Air joint between the floating brush deck of a robot vacuum and its removable dust bin. Datum: y = 0 at the end of the deck's throat, positive toward the bin; z from the floor.
- Throat: outside 64 mm wide, z = 20 to 39.5; a 0.4 mm ridge runs round its top and sides in the last 1.6 mm.
- The deck swings about an axis at y = -80, z = 24, from 3.3 degrees down to 6.6 up.
- Roof over the throat, as far as the bay wall: underside at z = 49.5, 2.4 mm thick.
- Bay wall: y = 15.6 to 18. Its passage is 72 mm wide, reaches up to z = 43.5 and is open below until a cover closes it at z = 16.1.
- Bin face: y = 20 at z = 68, leaning away by 0.6 degrees further down; inlet 60 mm wide, z = 25 to 39. The bin slides in along y and may settle 0.2 mm further back.
- 2.7 kPa suction, dust and hair.
- 100,000 a year.

The throat's end moves about 4.6 mm down and 9.2 mm up, only 15.6 mm from a fixed wall. A foam seal cannot follow that, so this is a pleated boot in soft silicone, 30 Shore A, pressed round a mandrel and stripped off.

Four pleats, 2.6 mm deep, lie in 13 mm of length. Unfolded they measure over 20 mm, while the longest path at full swing is about 18 mm, so they unfold rather than stretch. Their flanks are 0.7 to 0.8 mm thick.

The cuff grips the last 3.5 mm of the throat behind its ridge. At the other end a collar slides up into the open passage, and a bead behind the wall keeps it from being pulled through with the bin.

The cuff's outside is rounded to 4 mm at its upper corners, but to only 1.2 mm at its two lower ones. The throat is sharp there, and 4 mm would leave 0.04 mm of wall, which would tear; 1.2 mm leaves 1.2 mm.

The cuff meets the plain roof. At 6.6 degrees up the ridge is 0.5 mm below it, and the cuff is 1.1 mm thick, so the deck stops about 0.4 degrees short. The roof's designer is asked for a recess 1 mm deep and 76 mm wide, from y = -5 to the bay wall, which leaves 0.4 mm over the cuff and 1.4 mm of roof; the first pleat will still touch it, and give.

The sealing lip flares outward to about 80 x 36 mm, well outside the inlet. Its edge follows the lean of the bin's face and is bent back 0.7 mm, so 0.5 mm remains once the bin has settled.

The suction would pull bare silicone shut. Nothing in it holds the collar outward, and its top spans 64 mm. Even counted with bead and lip (about 20 mm^4, at 1.1 MPa), it would sag some 70 mm under 2.7 kPa, and the opening is only 24 mm high. So the boot has three closed hoops of 1 mm stainless wire, put in after stripping: one inside each of the second and third pleats from the throat, and one in a groove 0.5 mm deep inside the collar, under the bead. The most loaded hoop then bends by about 0.2 mm. The first pleat gets no hoop, as it must give under the roof; the suction turns it inward, but only about level with the inside of the throat.

The model, in CadQuery, is the silicone boot alone, with the collar's groove; the hoops are pieces of their own:

```python
"""Bellows. Silicone, 30 Shore A. Three hoops of stainless wire, pieces of their own, hold it open against the suction. Its collar slides up into the notch of the bay's wall, and the bottom cover shuts it in. The brief's y = 0, the end of the throat, is y = 58 here."""

from math import radians, tan
import cadquery as cq

DRAFT = 0.6
SKIN = 2.4
WALL = 2
ROLLER = (30, 20)
THROAT = (30, 22, 37.5, 58)  # half width, z from, z to, y of its end
PLEATS, PLEAT_DEPTH, LIP_BEND = 4, 2.6, 0.7
BIN_FRONT = 78
Z_BIN = 68


def outline(*corners):
    """A closed sketch through corners (x, y)."""
    return cq.Sketch().polygon([*corners, corners[0]])


def rect(x0, x1, y0, y1, r):
    return outline((x0, y0), (x1, y0), (x1, y1), (x0, y1)).vertices().fillet(r).reset()


def prism(sketch, y0, y1, taper=0):
    """The solid of a sketch in (x, z), true to size at y0 and narrowing toward y1 by the taper."""
    return cq.Workplane("XZ", origin=(0, y0, 0)).placeSketch(sketch).extrude(y0 - y1, taper=taper)


def lean(height):
    """How far a drafted wall leans over this height."""
    return height * tan(radians(DRAFT))


BAY_FRONT = BIN_FRONT - 2
LIP_TIP = BIN_FRONT + LIP_BEND + 0.6


def throat_outline():
    x, top = THROAT[0] + WALL, THROAT[2] + WALL
    x_top = x - lean(top - ROLLER[1])
    return outline((-x, ROLLER[1]), (x, ROLLER[1]), (x_top, top), (-x_top, top)).vertices(">Y").fillet(5).reset()


def beyond_lip():
    """The lip ends on the slope of the bin's front, which bends it back."""
    front = BIN_FRONT + LIP_BEND
    return (
        cq.Workplane("YZ")
        .polyline([(front, Z_BIN), (front + lean(Z_BIN - 5), 5), (120, 5), (120, Z_BIN)])
        .close()
        .extrude(44, both=True)
    )


def lip_outline(inset):
    return rect(-40.1 + inset, 40.1 - inset, 11.9 + inset, 47.5 - inset, 8.7 - inset)


def pleats(inset):
    """The pleated part of the bellows, from its cuff to its collar."""
    start, end = THROAT[3] + 1, BAY_FRONT - 4
    steps = 2 * PLEATS - 1
    folds = [
        (start + (end - start) * k / steps + dy, inset + PLEAT_DEPTH * (1 - k % 2))
        for k in range(steps + 1)
        for dy in ((-0.2, 0.2) if 0 < k < steps else (0,))
    ]
    sections = [
        rect(-35.8 + d, 35.8 - d, 16.2 + d, 43.2 - d, 4 - inset).moved(cq.Location((0, 0, -y)))
        for y, d in folds
    ]
    return cq.Workplane("XZ").placeSketch(*sections).loft(ruled=True)


def bellows_room():
    end = THROAT[3]
    collar = rect(-34.3, 34.3, 17.7, 41.7, 2.5)
    return (
        prism(throat_outline(), end + 0.2, end - 3.5)
        .union(prism(rect(-31.7, 31.7, 20.3, 39.1, 2.5), end + 1, end + 0.2))
        .union(pleats(1.5))
        .union(prism(collar, LIP_TIP, BAY_FRONT - 4))
        .union(prism(lip_outline(1), LIP_TIP, BAY_FRONT - 0.2, 53))
        # groove for the collar's hoop
        .union(prism(rect(-34.8, 34.8, 17.2, 42.2, 3), BAY_FRONT - SKIN - 0.1, BAY_FRONT - SKIN - 1.1))
    )


end = THROAT[3]
# the throat's lower corners are sharp, so the cuff's are rounded less there
x, z0, z1 = 35.8 - PLEAT_DEPTH, 16.2 + PLEAT_DEPTH, 43.2 - PLEAT_DEPTH
cuff = (
    outline((-x, z0), (x, z0), (x, z1), (-x, z1))
    .vertices("<Y").fillet(1.2).reset()
    .vertices(">Y").fillet(4).reset()
)
boot = (
    prism(cuff, end + 1, end - 3.5)
    .union(pleats(0))
    .union(prism(rect(-35.8, 35.8, 16.2, 43.2, 4), BAY_FRONT, BAY_FRONT - 4))
    # bead behind the bay's wall
    .union(prism(rect(-37, 37, 16.2, 44.2, 4), BAY_FRONT - SKIN - 0.1, BAY_FRONT - SKIN - 1.1))
    .union(prism(lip_outline(0), LIP_TIP, BAY_FRONT, 45))
    .cut(bellows_room())
    .cut(beyond_lip())
)

result = boot
```
